When a round vacuum door is swung up by hand, its rim must come to rest against a rubber pad 20 mm across, and this bracket holds the pad from above. There are two places, 24 brackets a year: on one the door's 10 mm thick rim lies 20 to 30 mm out from the face of a steel post 50 mm wide, on the other 32 to 42 mm out from a 3 mm stainless wall. The pad's centre is 5.5 mm to one side of the bracket's middle, and a hard push on the door's beam presses it upward with 400 N, in a room or in dry argon.

One bracket should serve both places, so the farther rim sets its length: 42 mm from the wall, and I cut 44. A short piece of square tube gives a flat underside for the pad and a closed end section to weld, with only a saw cut. Stainless 304 welds to the stainless wall and is clean in argon.

I choose 40 x 40 x 2. Its flat underside is 32 mm wide, and a 20 mm pad set 5.5 off the middle reaches 15.5, just inside the 16 available. It also fits on the 50 mm post.

The rim presses at its middle, 37 mm out from the wall, so the root sees 400 x 37 = 14.8 N m. With its round corners the tube has a section modulus of 3.47 cm3, which makes 4.3 MPa. The thin wall is the weaker side. Its weld edges are 40 mm apart, so they pull and push with 370 N.

The part in OpenSCAD (millimetres):

```openscad
// Swing stop.

$fn = 96;

STOP_TUBE = 40;
wall = 2;
length = 44;
eps = 0.01;

module oblong(w, h, r) {
    offset(r = r)
        square([w - 2 * r, h - 2 * r], center = true);
}

module box_tube(w, h, wall, length) {
    difference() {
        linear_extrude(height = length)
            oblong(w, h, 2 * wall);
        translate([0, 0, -eps])
            linear_extrude(height = length + 2 * eps)
                oblong(w - 2 * wall, h - 2 * wall, wall);
    }
}

rotate([90, 0, 90])
    box_tube(STOP_TUBE, STOP_TUBE, wall, length);
```
